Joint pin for the hydraulic ram that raises a mower's cutting head. One is needed at each end of the ram, so 600 a year.

- The ram's eye is 20 mm wide with a 16.1 mm hole.
- It sits between two lugs, each 8 mm thick with a 16.3 mm hole. The lugs' outer faces are 37 mm apart.
- The ram pushes with up to 9.6 kN, its force when the relief valve opens. The joint swings through less than 30 degrees, slowly.
- The pin goes in from one side. It must not work its way out, and must come out again with ordinary spanners after years in wet grass.

The pin is loaded in double shear and some bending, and it must be easy to remove. I turn it from C45 bright bar: 15.95 mm in diameter, so it slips through eye and lugs.

One end has a head 22 mm across and 4 mm thick, which cannot pass the 16.3 mm holes. The other end is tapped M10, 20 mm deep, for a flanged keeper bolt. The shank is 37 mm long, equal to the lugs' outer width, so the bolt tightens against the pin's end and does not squeeze the lugs onto the eye.

With a round head the pin could turn with its bolt, and a spanner would find no hold to stop it. So the head has two flats, 18 mm apart, over its full 4 mm; it still cannot pass the 16.3 mm holes.

The tapped hole weakens one shear plane: 4.8 kN on 121 mm² gives 40 MPa. Bending at the middle, also across the hole, is 4.8 kN x 9.5 mm / 337 mm³ = 135 MPa. C45 carries both with room to spare. A 0.5 mm chamfer leads the pin through.

The part in CadQuery (millimetres):

```python
"""Ram pin."""

import cadquery as cq

LEAD_IN = 0.5
PIN_THREAD = 20  # depth of the M10 thread in the pin's end
LUG_T = 8
RAM_PIN_D = 16
RAM_EYE_W = 20
RAM_PIN_GRIP = RAM_EYE_W + 1 + 2 * LUG_T
HEAD_FLATS = 18  # a spanner holds the pin here while its bolt is turned

d = RAM_PIN_D - 0.05

head = (
    cq.Workplane("XY")
    .circle(22 / 2)
    .extrude(4)
    .faces(">Z")
    .edges()
    .chamfer(LEAD_IN)
    .intersect(cq.Workplane("XY").box(HEAD_FLATS, 24, 10))
)

shank = (
    cq.Workplane("XY")
    .circle(d / 2)
    .extrude(-RAM_PIN_GRIP)
    .faces("<Z")
    .edges()
    .chamfer(LEAD_IN)
    .faces("<Z")
    .workplane(origin=(0, 0, -RAM_PIN_GRIP))
    .hole(10, PIN_THREAD)
)

result = head.union(shank)
```
